Dusty air passes from a robot vacuum's floating roller frame into its fixed bin well, and this joint keeps the passage tight. Both have openings 35 wide and 14.5 high with 3 mm corners, which face each other 6.2 mm apart on a level floor; the walls are about 1.8 mm thick. The datum is the middle of the frame's opening. The frame swings about a crosswise axis 65 mm ahead of that point and 33 mm below it, by 6.5° up and 2° down. That takes its opening up to 7 mm higher and 4 mm farther off, or 2 mm lower and 1 mm closer. The joint must hardly resist, since only the frame's weight presses the roller down. Suction inside reaches 9,000 Pa. 200,000 are needed a year.

The joint must follow 7 mm of lift across a gap of 6.2 mm, and a straight sleeve would have to stretch to twice its length. So it gets one fold, 5 mm high all round. Along its wall the rubber measures about 13 mm from face to face. With the frame fully up the openings are some 12 to 13 mm apart on the slant, so the fold is nearly flat and the rubber stretches a little along its top.

The wall is 0.8 mm, thin enough for the fold's top and bottom to bend easily. But the lift shears its two sides, each 14.5 mm high and 13 mm long along the rubber. At a shear modulus of about 0.6 MPa, 7 mm of lift takes up to 2 × 14.5 × 0.8 × 0.6 × 7 / 13 = 7.5 N and 2 mm of drop up to 2.1 N, while the frame weighs only some 2 N. So as drawn the joint resists too much and misses this need. A softer rubber alone won't do, since one of 0.35 MPa still leaves 4.4 N. The fold must also become 10 mm high, which makes the rubber about 23 mm long, and the wall 0.5 mm. Then the lift takes up to 2 × 14.5 × 0.5 × 0.35 × 7 / 23 = 1.5 N and the drop 0.4 N. The pull on the frame must be measured on a moulded sample. Whether it stands 9,000 Pa without closing in must be tested; the fold stiffens it like a rib, but the thinner and softer wall gives way sooner and may need a wire ring in its fold. At each end a straight collar about 2 mm long sits in the opening and gives an area for glue.

EPDM stays soft for years. It is pressed round a core and stretched to strip it off, which a single fold allows.

CAD program (CadQuery, mm):

```python
"""Throat bellows. Its one fold lets the roller frame float. One collar sits in the frame, the other in the well.
The origin lies on the floor under the robot's middle; y runs back toward the well and z up. The middle of the frame's opening is at (0, 8, 54.25)."""

import cadquery as cq

ROLLER_Y = -14
TUNNEL_R = 22.5
THROAT_W, THROAT_Z, THROAT_FOLD = 35, (47, 61.5), 5
WELL = (-64, 64, 14, 68)


def throat(grow=0):
    height = THROAT_Z[1] - THROAT_Z[0]
    return cq.Sketch().rect(THROAT_W + 2 * grow, height + 2 * grow).vertices().fillet(3 + grow).reset()


def bellows_body(inset=0):
    """The outside of the throat's bellows, or what lies this far inside it."""
    frame, well = ROLLER_Y + TUNNEL_R - 0.2, WELL[2]
    middle, collar, fold, shift = (frame + well) / 2, -0.03 - inset, THROAT_FOLD - inset, 0.7 * inset
    rows = (
        (frame - 2.2, collar),
        (frame + shift, collar),
        (middle - 0.8 + shift, fold),
        (middle + 0.8 - shift, fold),
        (well - shift, collar),
        (well + 2, collar),
    )
    sections = [throat(grow).moved(cq.Location(cq.Vector(0, 0, -y))) for y, grow in rows]
    return cq.Workplane("XZ", origin=(0, 0, sum(THROAT_Z) / 2)).placeSketch(*sections).loft(ruled=True)


result = bellows_body().cut(bellows_body(0.8))
```
